Each end cap of a robot's touch screen has a recess for a coloured accent strip. The recess is 177 long, 8.2 wide and 4.5 deep, and open toward the screen's back. Its two front corners have a radius of 4.2. Its length may be off by 0.4 either way, and it carries 40 µm of paint.

The strip should read as a separate, slightly raised line, level with the screen's back face, and must go in by hand without scraping the paint. It bears no load beyond being touched and wiped. Two per robot, 80 a year, in the accent colour.

A separate strip can be painted on its own, which gives a sharp colour edge without masking. At 80 a year I print it in PA12 powder and paint it; adhesive holds it in the recess.

Length decides the fit. The strip is 176 mm long, 0.5 mm short at either end. Four coats of 40 µm, on both ends of strip and recess, take 0.16 of that 1 mm. The 0.84 left covers 0.4 mm of error in the recess and about as much in a print of this length.

It is 8 mm wide, with 0.2 mm of room toward the front, and flush with the screen's back. The front corners have a 4 mm radius to follow the recess; the back corners stay square. At 5 mm thick it stands 0.5 mm proud, so the line looks intended and hides small differences in depth.

CAD program (CadQuery, mm):

```python
"""Screen stripe."""

import cadquery as cq

SCREEN_X = 200
SCREEN_T = 38
STRIPE_Y = 88
STRIPE_W = 8
STRIPE_T = 4.5

SCREEN_FACE = SCREEN_T / 2

stripe = (
    cq.Workplane("XY", origin=(SCREEN_X - STRIPE_T, 0, -SCREEN_FACE))
    .box(STRIPE_T + 0.5, 2 * STRIPE_Y, STRIPE_W, centered=(False, True, False))
    .edges("|X and >Z")
    .fillet(4)
)

result = stripe
```
